- Front half of an A-shaped stand that carries a gym machine's arm pivot. It also holds one end of a cross tube.
- Datum: where the leg's axis meets the flat top of a floor rail, 100 mm wide. The leg rises at 45° to the rail.
- 370 mm along the axis it meets the rear leg squarely, on that tube's 50 mm wide face. The rear leg's corners have 10 mm radii.
- The cross tube's flange, 165 mm along the leg and 96 mm across, lies against the leg's side. Two M10 bolts cross the leg at 144 and 269 mm.
- Loads: 1.7 kN compression from the pivot; from the flange 2.3 kN along the leg and 400 Nm bending it sideways.
- Indoor, sweat and cleaning fluid.
- 800 a year.

The flange needs a face about 100 mm wide, and the rear leg is 50 mm wide, so a 100 × 50 × 3 tube in S235 suits both. Sideways bending gives 400 Nm / 13.9 cm³ = 29 MPa before the holes, far below yield.

The tube is sawn at 45° for the rail. At the top, two 6 mm lips are coped to follow the rear leg's round corners, which closes the gap that a plain square cut would leave for the weld.

Tightening M10 bolts across a hollow tube would pull in its walls. Each bolt position therefore has an 11 mm hole through both walls, opened to 16 mm in one wall for a spacer sleeve. A 20 mm countersink there takes the sleeve's weld, so the face can be dressed flush. A 5 mm vent lets air out during welding. Powder coat follows on the finished frame.

The model, in CadQuery:

```python
"""Front leg."""

from math import radians, sin

import cadquery as cq

WALL, CORNER = 3, 10  # the round-cornered tube of gym frames
FLAT_TUBE, EDGE_TUBE = (50, 100), (100, 50)
COPE = 6
VENT = 5
SLEEVE_HOLE = 16
WELD_SINK = 20
CLEAR = {10: 11}  # clearance holes, by thread
BASE_Z = 55
BASE_TOP = BASE_Z + FLAT_TUBE[0] / 2
PIVOT_Z = 510
LEG_ANGLE, LEG_STEP = 45, 2
BRACKET_DEPTH = 136
MIDDLE_Z = 226
MIDDLE_PITCH = 125

FRONT_LEG_LENGTH = (PIVOT_Z - BASE_TOP) / sin(radians(LEG_ANGLE)) - BRACKET_DEPTH - LEG_STEP - EDGE_TUBE[0]
MIDDLE_AT = (MIDDLE_Z - BASE_TOP) / sin(radians(LEG_ANGLE))


def pair(pitch, centre=0):
    return (centre - pitch / 2, centre + pitch / 2)


width, depth = EDGE_TUBE
bottom = -width
height = FRONT_LEG_LENGTH + COPE - bottom

# round-cornered tube
bore = (
    cq.Workplane("XY", origin=(0, 0, bottom))
    .rect(width - 2 * WALL, depth - 2 * WALL)
    .extrude(height)
    .edges("|Z")
    .fillet(CORNER - WALL)
)
leg = (
    cq.Workplane("XY", origin=(0, 0, bottom))
    .rect(width, depth)
    .extrude(height)
    .edges("|Z")
    .fillet(CORNER)
    .cut(bore)
)

# 45 degree mitre at the foot
reach = 2 * width
foot = (
    cq.Workplane("XZ")
    .polyline([(-reach, -reach), (reach, -reach), (reach, reach)])
    .close()
    .extrude(depth, both=True)
)

# cope at the top, round the corners of the tube it meets
cope = (
    cq.Workplane("YZ", origin=(0, 0, FRONT_LEG_LENGTH + width / 2))
    .rect(depth, width)
    .extrude(2 * width, both=True)
    .edges("|X")
    .fillet(CORNER)
)
leg = leg.cut(foot).cut(cope)

# countersunk sleeve holes in one wall, clearance holes through both
side = cq.Workplane("ZX", origin=(0, depth / 2, 0))
stations = [(z, 0) for z in pair(MIDDLE_PITCH, MIDDLE_AT)]
leg = (
    leg.copyWorkplane(side)
    .pushPoints(stations)
    .cskHole(SLEEVE_HOLE, WELD_SINK, 90, depth=2 * WALL)
    .copyWorkplane(side)
    .pushPoints(stations)
    .hole(CLEAR[10])
)

# lets the air out of a tube that welding closes
result = (
    leg.copyWorkplane(cq.Workplane("YZ", origin=(width / 2, 0, 0)))
    .pushPoints([(0, FRONT_LEG_LENGTH / 3)])
    .hole(VENT, depth=2 * WALL)
)
```
